Inside the rotor of a drone motor, 14 magnets need a path for their flux from each to the next. Heights are from the motor's mounting face.

The magnets are arcs 3.8 mm wide and 7 mm high, from 6 to 13 mm, with their backs at a radius of 12.8 mm; they will be bonded to this part. They make 1.12 T in the air gap. Round it is an aluminium housing with a bore of 28.4 mm, open at the bottom from 5 mm up, with a stop at 12.2 mm.

The rotor turns at up to 45,360 rpm, without load on a full battery, and may reach 120 °C. The part must not slip or drop out, and it gets damp air from outdoors. Twenty thousand a year are needed.

The flux needs iron, so this is a plain ring of mild steel. It is turned and bored from tube in one chucking, which keeps bore and outside concentric, and then plated against rust.

The bore of 25.6 mm fits the magnets' backs. The outside is 28.48 mm, 0.08 mm larger than the housing. Between cold and 120 °C aluminium outgrows steel by about 0.03 mm on this diameter, so the press still holds.

That leaves a wall of 1.44 mm. Half of each magnet's flux goes each way round: 3.8 mm × 1.12 T / 2 over 1.44 mm is about 1.5 T before leakage, short of where mild steel saturates.

The ring is 7 mm high and goes up to the stop, which leaves it 0.2 mm inside the housing's lip. The leading edge is tapered by 0.3 mm, so that it enters the tight bore straight.

CAD program (FreeCAD, mm):

```python
"""Flux ring."""

import FreeCAD as App
import Part
from FreeCAD import Vector

RING_BORE, RING_D, RING_H, RING_LEAD = 25.6, 28.48, 7, 0.3  # its wall carries half a pole's flux under 1.7 T; pressed into the bell, 0.08 tight, so that a hot bell keeps its grip
BELL_STEP = 12.2


def lathe(points):
    """A half section in radius and height, to revolve about Z."""
    corners = [Vector(x, 0, z) for x, z in points]
    return Part.Face(Part.makePolygon(corners + corners[:1]))


bore, r, foot = RING_BORE / 2, RING_D / 2, BELL_STEP - RING_H
section = lathe([(bore, foot), (r, foot), (r, BELL_STEP - 2 * RING_LEAD), (r - RING_LEAD, BELL_STEP), (bore, BELL_STEP)])
ring = section.revolve(Vector(0, 0, 0), Vector(0, 0, 1), 360)

result = ring
Part.show(result)
```
